In the little finger of a prosthetic hand, one link pulls the outer segment round as the knuckle bends. It turns freely on both its pins.

Datum: the first pin's centre, with x toward the second pin.
- First pin: 2 mm, hardened. Second pin: 3 mm, hardened, at x 35.75.
- Both ends run in forks 3.1 mm wide.
- With the finger straight, a coil spring 7.3 mm across lies centred at (29.7, -3.4).
- With the knuckle at 90 degrees, a 4 mm axle lies centred at (6.7, 4.0).
- Clear both throughout the motion.
- Pull: up to 420 N, from a bag's handle hooked over the finger. It must not stretch.
- Greased joints, with no glove over them.
- Quantity: 150 a year.

A straight bar 3 mm wide would run into the spring: its edge would pass 1.9 mm from a coil centre whose radius is 3.65 mm. So the link bows about 2.1 mm away from the spring at that end. At the other end it bows 1.2 mm the opposite way, for more room beside the axle.

The bows turn the pull into bending. With 420 N at 2.1 mm, a section 3 mm wide and 2.5 mm thick sees about 235 MPa in bending and 56 MPa in tension. Hard 301 strip takes that well below its yield.

It is a flat shape, so it is laser cut from 2.5 mm strip, which leaves 0.6 mm of total side play in the forks. Each end has an eye 5 mm across. The holes are reamed to 2.05 and 3.05 mm, because a laser-cut edge is too rough for a bearing. Tumbling takes off the burrs and the link is blackened.

The part in build123d (millimetres):

```python
"""Short cross link."""

import math
from build123d import *

SHORT_FIRST = 35
ANCHOR = (5.6, -5.4)  # the cross link's pin in the knuckle post
CRANK = (4.8, 5)  # its other pin, from the middle pivot: the outer segment turns 1.14 times as far as the first
PIN_D = 2
SHOULDER_D = 3
FREE = 0.05
LINK_THICK, LINK_HALF, LINK_EYE, LINK_BOWS = 2.5, 1.5, 2.5, (1.2, 2.7)


def hole(at, along, d, depth, **words):
    """A hole of d to its full depth. words: tap (its depth), reamed, flat (a flat bottom), countersink (its diameter)."""
    return {"at": tuple(at), "along": tuple(along), "d": d, "depth": depth, **words}


PITCH = {2: 0.4, 2.5: 0.45, 3: 0.5, 10: 1.5}  # ISO metric coarse
DRILL_POINT = 0.3  # of the diameter, at 118 degrees


def drill(holes):
    """Cuts holes into the part that is being built."""
    for h in holes:
        r, depth = h["d"] / 2, h["depth"]
        mouth = [(h["countersink"] / 2, 0), (r, h["countersink"] / 2 - r)] if "countersink" in h else [(r, 0)]
        core = r - PITCH[h["d"]] / 2 if h.get("tap", depth) < depth else r
        thread = [(r, h["tap"]), (core, h["tap"])] if core < r else []
        tip = depth if h.get("flat") else depth + 2 * core * DRILL_POINT
        half = Face(Wire.make_polygon([(x, 0, z) for x, z in [(0, 0), *mouth, *thread, (core, depth), (0, tip)]]))
        add(Plane(h["at"], z_dir=h["along"]) * Solid.revolve(half, 360, Axis.Z), mode=Mode.SUBTRACT)


def cross_hole(at, half, d, **words):
    """A hole along z through a piece that reaches half to each side."""
    return hole((*at, half + 0.2), (0, 0, -1), d, 2 * half + 0.4, through=True, **words)


def cross_link_length(first):
    return math.dist(ANCHOR, (first + CRANK[0], CRANK[1]))


def link_holes(foot, head, head_hole=SHOULDER_D + FREE):
    """The link turns on both its pins: the first at its foot, the second at its head."""
    return [cross_hole(at, LINK_THICK / 2, d, reamed=True) for at, d in ((foot, PIN_D + FREE), (head, head_hole))]


def bent_bar(line, half, radius, eye):
    """The sketch of a link: a bar along a line with rounded bends, and an eye at each end."""
    with BuildSketch() as sketch:
        with BuildLine():
            FilletPolyline(*line, radius=radius)
            offset(amount=half)
        make_face()
        with Locations(line[0], line[-1]):
            Circle(eye)
    return sketch.sketch


first = SHORT_FIRST

length = cross_link_length(first)
with BuildPart() as link:
    extrude(bent_bar([(0, 0), (8, -LINK_BOWS[0]), (length - 15, -LINK_BOWS[0]), (length - 6.2, LINK_BOWS[1]), (length, 0)], LINK_HALF, 6, LINK_EYE), LINK_THICK / 2, both=True)
    drill(link_holes((0, 0), (length, 0)))

result = link.part
```
